We need something between three power transistors and the aluminium they are clamped to. It must pass the heat, up to 12 W from each, with a drop of 20 K at most, and hold off 55 V. Take the middle screw as datum, y along the row and z up. M3 screws stand at y −15, 0 and 15. The TO-220 tabs are 10 mm wide, reach from z −12.8 to 2.8 and have 3.7 mm holes, lined by bushes that end inside the tab. The aluminium face is 45 mm long and flat from z −13 to 13.5; beyond y ±14.5 it runs on down as two feet, which stand on the circuit board at z −17. It reaches 95 °C in service, in a car that shakes. Fitters place the piece by hand before the screws go in. With two to an amplifier, that makes 40,000 a year.

Heat decides the material: silicone sheet filled with ceramic, on glass cloth, 0.3 mm thick and with 1.6 W/mK. Under 145 mm² of tab that is 0.0003/(1.6 × 0.000145) = 1.3 K/W, or 16 K at 12 W. Unfilled silicone, at about 0.2 W/mK, would cost some 125 K.

One sheet serves all three transistors. It is a single piece to place, and its three screws keep it from turning.

It measures 44 × 22 mm with 1 mm corners, and is cut on a steel-rule die. It reaches 2 mm past the outer tabs, 4.2 mm above them and 2.2 mm below. The holes leave 0.1 mm of play on the screws and a steel-rule die cuts to about ±0.3 mm. A sheet that ended at z −13, where the flat face does, would reach only 0.2 mm below the tabs, and a tab could stand 0.2 mm past it, bare before the aluminium. So the lower edge lies at z −15, which is still 2 mm clear of the board. The tightest outer edge for the 55 V is then at the sides, where 2 − 0.1 − 0.3 = 1.6 mm is left at worst, and no tab stands bare.

The holes are 3.2 mm. They clear the screws but are smaller than the tabs' holes, so the sheet covers the metal edge round each screw.

The model, in OpenSCAD:

```openscad
// Converter insulator. The origin lies 17 mm below the middle screw, on the aluminium's face.

$fn = 96;

DEVICE_PITCH = 15;
DEVICE_Z = 17;
PAD_T = 0.3;
PAD_H = 22;
PAD_Z = 13;
PAD_HOLE = 3.2;
PAD_R = 1;
DEVICE_COUNT = [["Output", 6], ["Converter", 3], ["Rectifier", 2]];

kind = "Converter";

eps = 0.01;

function spaced(count, pitch) = [for (i = [0 : count - 1]) (i - (count - 1) / 2) * pitch];

devices = DEVICE_COUNT[search([kind], DEVICE_COUNT)[0]][1];

module pad() {
    translate([0, PAD_Z])
        offset(r = PAD_R)
            square([devices * DEVICE_PITCH - 1 - 2 * PAD_R, PAD_H - 2 * PAD_R], center = true);
}

module holes() {
    for (y = spaced(devices, DEVICE_PITCH))
        translate([y, DEVICE_Z])
            circle(d = PAD_HOLE);
}

// The profile's x runs along y and its y along z.
translate([-PAD_T, 0, 0])
    rotate([90, 0, 90])
        difference() {
            linear_extrude(PAD_T)
                pad();
            translate([0, 0, -eps])
                linear_extrude(PAD_T + 2 * eps)
                    holes();
        }
```
